Each of a drone's six arms folds down from a fixed bracket between the body's two plates. Design the bracket.

Datum: its outer face at x = 0, outward positive; z = 0 on the arm's axis.
- Plates: inner faces at z = ±20, ending at x = -12. M3 screws come through both at x = -22, -42 and -62, y = ±15.
- Pivot: a 5 mm shoulder screw along y at x = -6, z = -25, with a 35 mm shoulder and a 9 mm head. Its nut must lock on the shoulder. The arm's tongue is 23.8 wide and 5 in radius.
- The arm's flat face lies 6 from the pivot. It must stop level, and at 90° down.
- Latch hook: 10 wide, on an M4 bolt along y at x = -6, z = 24.5, pulling outward with about 680 N.
- Leads come through a 24 mm bore on the arm's axis.
- Walls leave y = ±18.9.
- Load: 81 N m upward about the pivot.
- Outdoors, in pesticide mist. 1,800 a year.

The 81 N m closes the joint: the arm's face bears on the bracket up to z = 20, 45 mm above the pivot, so the pin pulls with 1.8 kN. That calls for metal, with both pin holes in line. I mill the bracket from 6061-T6, ream the holes from solid and anodise it.

Two 6 mm cheeks stand 24 mm apart, which takes the tongue with 0.1 mm each side and lets the leads through. A bridge 10 mm high joins them at the top front, where the arm presses. The front face and the heel both lie 6 mm from the pivot, so they form the two stops.

A 1.2 mm spot face sinks the screw's head, so that 0.2 mm of shoulder stands proud for the nut. The cheek there is still 4.8 mm thick, of which the hole's lead-in takes 0.4 mm: 900 / (5 × 4.4) = 41 MPa.

Lugs above the plates hold the hook in a 10.2 mm slot. Each cheek has a 40 x 26 mm window that saves weight and leaves 7 mm rims for the M3 threads.

CAD program (build123d, mm):

```python
"""Hinge root."""

from build123d import *

CUT = Mode.SUBTRACT
PITCH = {2.5: 0.45, 3: 0.5, 4: 0.7, 5: 0.8}
LEAD_IN = 0.4
SIDES = (1, -1)
BOX_HALF = 20
ROOT_LENGTH, ROOT_HALF, ROOT_GAP, ROOT_NOSE, ROOT_THREAD = 66, 18, 12, 11.5, 7.5
ROOT_SCREWS = [(x, s * 15) for x in (-22, -42, -62) for s in SIDES]
ROOT_WINDOW = (-37.5, 40, 26)
ROOT_FLUTE = (-9, 26, 5, 1)
ROOT_BRIDGE = 10
FOLD_AT = (-6, -25)
FOLD_LUG_R = 6
PIN_D = 5
PIN_GRIP = 35
PIN_SPOT = 9.5
PIN_PROUD = 0.2
FORK_LEAD = 0.8
PIN_SEAT = PIN_GRIP - ROOT_HALF - PIN_PROUD
HOOK_AT = (-6, 24.5)
FORK_HALF = 5.1
HOOK_LUG_R = 4.5
LATCH_HOLE = 4.1


def outline(points, plane=Plane.XY):
    """A face through (u, v) corners; a third number rounds that corner."""
    face = Face(Wire.make_polygon([p[:2] for p in points]))
    for u, v, radius in (p for p in points if len(p) == 3):
        face = face.fillet_2d(radius, [face.vertices().sort_by_distance((u, v, 0))[0]])
    return plane * (face if face.normal_at().Z > 0 else -face)


def block(x, y, z, radius=0, mode=Mode.ADD):
    """A box between pairs of limits, with its upright edges rounded."""
    corners = [(x[i], y[j], radius) if radius else (x[i], y[j]) for i, j in ((0, 0), (1, 0), (1, 1), (0, 1))]
    extrude(outline(corners, Plane.XY.offset(min(z))), abs(z[1] - z[0]), mode=mode)


def bar(d, start, end, mode=Mode.ADD):
    way = Vector(end) - Vector(start)
    add(Solid.make_cylinder(d / 2, way.length, Plane(start, z_dir=way)), mode=mode)


def hole(d, start, end):
    bar(d, start, end, CUT)


def holes(d, places, z0, z1):
    add([Solid.make_cylinder(d / 2, abs(z1 - z0), Plane((x, y, min(z0, z1)))) for x, y in places], mode=CUT)


def tapped(size, places, z0, z1):
    """Blind threads from z0 to z1, with the core hole three pitches deeper."""
    holes(size, places, z0, z1)
    holes(size - PITCH[size], places, z0, z1 + 3 * PITCH[size] * (1 if z1 > z0 else -1))


def lead_in(d, mouth, inward):
    add(Solid.make_cone(d / 2 + LEAD_IN, d / 2, LEAD_IN, Plane(mouth, z_dir=inward)), mode=CUT)


def both(half):
    return -half, half


(fx, fz), (hx, hz) = FOLD_AT, HOOK_AT
heel = fz - FOLD_LUG_R
with BuildPart() as p:
    with BuildSketch(Plane.XZ):
        add(outline([(-ROOT_LENGTH, BOX_HALF), (-ROOT_LENGTH, -BOX_HALF), (-ROOT_NOSE, -BOX_HALF), (-ROOT_NOSE, heel), (0, heel, FOLD_LUG_R + 1), (0, BOX_HALF)]))
        with Locations((hx, hz - HOOK_LUG_R)):
            SlotCenterToCenter(2 * HOOK_LUG_R, 2 * HOOK_LUG_R, rotation=90)
        with Locations((ROOT_WINDOW[0], 0)):
            RectangleRounded(*ROOT_WINDOW[1:], 2.5, mode=CUT)
    extrude(amount=ROOT_HALF, both=True)
    block((-ROOT_LENGTH, 0), both(ROOT_GAP), (heel, ROOT_BRIDGE), mode=CUT)
    mouth = [(-FORK_LEAD, ROOT_GAP), (0, ROOT_GAP + FORK_LEAD)]
    extrude(outline(mouth + [(x, -y) for x, y in mouth[::-1]], Plane.XY.offset(heel)), ROOT_BRIDGE - heel, mode=CUT)
    block((-ROOT_LENGTH - 10, -ROOT_NOSE), both(ROOT_GAP), (ROOT_BRIDGE, BOX_HALF), 4.5, CUT)
    block((-ROOT_NOSE, 0), both(FORK_HALF), (BOX_HALF, hz + HOOK_LUG_R), mode=CUT)
    for s in SIDES:
        with BuildSketch(Plane.XZ.offset(s * ROOT_HALF)), Locations((ROOT_FLUTE[0], 0)):
            SlotOverall(*ROOT_FLUTE[1:3], rotation=90)
        extrude(amount=-s * ROOT_FLUTE[3], mode=CUT)
    hole(PIN_SPOT, (fx, PIN_SEAT, fz), (fx, ROOT_HALF, fz))
    lead_in(PIN_D, (fx, PIN_SEAT, fz), (0, -1, 0))
    hole(PIN_D, (fx, -ROOT_HALF, fz), (fx, ROOT_HALF, fz))
    hole(LATCH_HOLE, (hx, -ROOT_HALF, hz), (hx, ROOT_HALF, hz))
    for s in SIDES:
        holes(3, ROOT_SCREWS[:4], s * BOX_HALF, 0)
        tapped(3, ROOT_SCREWS[4:], s * BOX_HALF, s * (BOX_HALF - ROOT_THREAD))

result = p.part
```
